If a centrifuge bucket breaks loose, this part has to keep it inside the cabinet. Heights here count from the top of the steel base plate that carries it, and radii from the rotor's axis. The buckets sweep out to radius 192 mm between heights 140 and 218 mm; a full one weighs 0.7 kg and flies off at 59 m/s. Inside stands a bowl of outer radius 203 mm, from height 90 to 245 mm. Outside, a flat bulkhead passes 228 mm from the axis, and the deck's underside is at 247 mm. A choke 66 mm tall stands on the base between 216 and 256 mm from the axis, and cables and cooling air must cross below the bowl. We build 1,000 a year.

The part must stop 0.5 x 0.7 x 59² = 1.2 kJ at bucket height. I use 8 mm S235, which bends and welds well. The band has an inner radius of 218 mm, 15 mm off the bowl, and an outer radius of 226 mm, 2 mm off the bulkhead. It runs from height 81 to 245 mm, so it overlaps the buckets' path by 59 mm below and 27 mm above.

Four legs, each about 62 mm wide, reach down to the base. Between them the choke, cables and air have their room. Legs and band are cut as one strip and then rolled, so no weld joins leg to band. The ends meet with a gap of about 0.8 mm for the seam weld, midway between two legs. Zinc plating follows welding. Whether the ring and its seam hold a real burst is still to be tested.

The model, in OpenSCAD:

```openscad
// Guard ring. Rolled burst shield on four legs, seam-welded at the rear (+x).
// z = 0 lies 24 mm below the top of the base plate, on which the legs stand.

$fn = 320;

FLOOR = 20;
PLATE = 4;
BASE = FLOOR + PLATE;
GUARD_R = 218;
GUARD_T = 8;
GUARD_Z = [105, 269];
GUARD_LEG = 16;    // degrees
GUARD_GAP = 0.2;   // degrees
eps = 1;

inner = GUARD_R;
outer = GUARD_R + GUARD_T;

// A wedge from the axis past the ring, span degrees wide and centred on angle a.
module wedge(a, span, low, high) {
    reach = 2 * outer;
    translate([0, 0, low])
        linear_extrude(height = high - low)
            polygon([
                [0, 0],
                reach * [cos(a - span / 2), sin(a - span / 2)],
                reach * [cos(a + span / 2), sin(a + span / 2)]
            ]);
}

difference() {
    translate([0, 0, BASE])
        linear_extrude(height = GUARD_Z[1] - BASE)
            difference() {
                circle(r = outer);
                circle(r = inner);
            }

    // seam
    wedge(0, GUARD_GAP, BASE - eps, GUARD_Z[1] + eps);

    // openings between the legs
    for (a = [0:90:270])
        wedge(a, 90 - GUARD_LEG, BASE - eps, GUARD_Z[0]);
}
```
